Design the end cover for the small wrist joints. Zero is the joint axis at the tops of three posts, which have M2.5 threads at radius 34 mm, at 0, 120 and 240°; the side port is at 0°. The housing is 81 mm across with a 3.5 mm wall. Its end is cut on a slant: the plane crosses the axis at z = -13.6 and rises 9° toward the port. A foam seal fills a 2 mm gap on that plane. Inside, the circuit board has a radius of 36.5 mm and its top is at z = -10. A brake knob, 6 mm across, at radius 22.5 and 180°, rises to z = 2.9 when the brake lifts. Hospital staff wipe the joint with disinfectant and bump it now and then, and technicians open it often. IP54 is wanted. We need 600 a year.

600 a year of one shape, for a visible cover, justifies a simple mould, so it is ABS with an even 2.5 mm wall. Everything draws along the axis: the sides lean by almost 2°, and the slanted rim is just a slanted parting line.

Three bosses merge with the side wall and land on the posts. The posts therefore set the seal's gap, however hard the screws are tightened. Each screw head bears on a 2.5 mm floor at the bottom of a recess, below the outer face, where it catches nothing. But the screw holes open inside the foam seal: left bare, they let splashes creep past the heads to the circuit board, and the cover misses IP54. So a soft silicone plug, 5.4 mm across and 2.5 mm long, is pressed into each recess over the head. The recess is 5.0 mm across at the head and 5.1 mm at the face, so the plug is squeezed by at least 0.3 mm on its diameter and shuts this way in. The squeeze makes it about 2.9 mm long; 3.4 mm is free above the head, so it stays 0.5 mm below the face. A 3 mm plug would fill the recess to the brim, and could stand proud. Technicians lift the plugs out with a pick, and press them back in, or new ones if torn, once the screws are tight.

The top stands 8.4 mm above the posts. Over the brake knob the inner face is at z = 3.7, which leaves 0.8 mm when the brake lifts. The inside corners round the edge of the roof have a 1.25 mm radius against cracking. Where the bosses meet roof and side wall the corners are still sharp as drawn, though bumps and the seal's push pass through them; they need a radius of at least 0.6 mm before the mould is cut. The middle of the face is recessed by 1.6 mm, with a ring 2.2 mm deep round it.

The part in CadQuery (millimetres):

```python
"""Small lid. Z runs along the joint axis from the joint's output end; the tops of the posts, zero in the brief, are at z = 112.1 here."""

import cadquery as cq

radius, length = 40.5, 120.5
seam_z = 98.5
lid_r, lid_recess, lid_step = 39.5, 60, 48
post_r = 34
boss_z = 112.1
SEAM_TILT = 9  # the lid's seam rises toward the port
LID_WALL = 2.5
LID_DIP = 2.2
GASKET_GAP = 2
LID_FILLET = LID_WALL / 2  # in the lid's inside corners
POST_COUNT = 3
CLEAR = 2.9
CAP_HEAD = 4.5


def lid_top(down=0):
    """The lid's face from its recess to the middle; down gives the hidden side of the wall."""
    z, r, step = length - down, lid_recess / 2 + down / 2, lid_step / 2 - down / 2
    return [(r, z), (r - LID_DIP / 2, z - LID_DIP), (step + 0.6, z - LID_DIP), (step, z - LID_DIP + 0.6), (0, z - LID_DIP + 0.6)]


low, boss = seam_z - 12, CAP_HEAD + 3.6

lid = (
    cq.Workplane("XZ")
    .polyline([(0, low), (radius + 0.1, low), (lid_r, length), *lid_top()])
    .close()
    .revolve(360, (0, 0, 0), (0, 1, 0))
    .edges(">Z")
    .edges(cq.selectors.RadiusNthSelector(-1))
    .fillet(1.5)
)
above_seam = (
    cq.Workplane("XY")
    .box(3 * radius, 3 * radius, length, centered=(True, True, False))
    .translate((0, 0, GASKET_GAP))
    .rotate((0, 0, 0), (0, 1, 0), -SEAM_TILT)
    .translate((0, 0, seam_z))
)
lid = lid.intersect(above_seam)

# Where the three screws lie in the lid, each under a soft silicone plug, 5.4 across and 2.5 long.
screws = (
    cq.Workplane("XY", origin=(0, 0, boss_z))
    .polarArray(post_r, 0, 360, POST_COUNT)
    .circle(CLEAR / 2)
    .extrude(LID_WALL)
)
plug = cq.Solid.makeCone(CAP_HEAD / 2 + 0.2, CAP_HEAD / 2 + 0.4, 10)
plugs = (
    cq.Workplane("XY", origin=(0, 0, boss_z + LID_WALL))
    .polarArray(post_r, 0, 360, POST_COUNT)
    .eachpoint(lambda loc: plug.moved(loc), True)
)

room = (
    cq.Workplane("XZ")
    .polyline([(0, low), (radius + 0.1 - LID_WALL, low), (lid_r - LID_WALL, length - LID_WALL), *lid_top(LID_WALL)])
    .close()
    .revolve(360, (0, 0, 0), (0, 1, 0))
    .edges(">Z")
    .fillet(LID_FILLET)
)
bosses = (
    cq.Workplane("XY", origin=(0, 0, length))
    .polarArray(post_r + 5, 0, 360, POST_COUNT)
    .slot2D(10 + boss + 0.5, boss + 0.5)
    .extrude(-(length - boss_z), taper=1.5)
)

result = lid.cut(screws).cut(plugs).cut(room.cut(bosses))
```
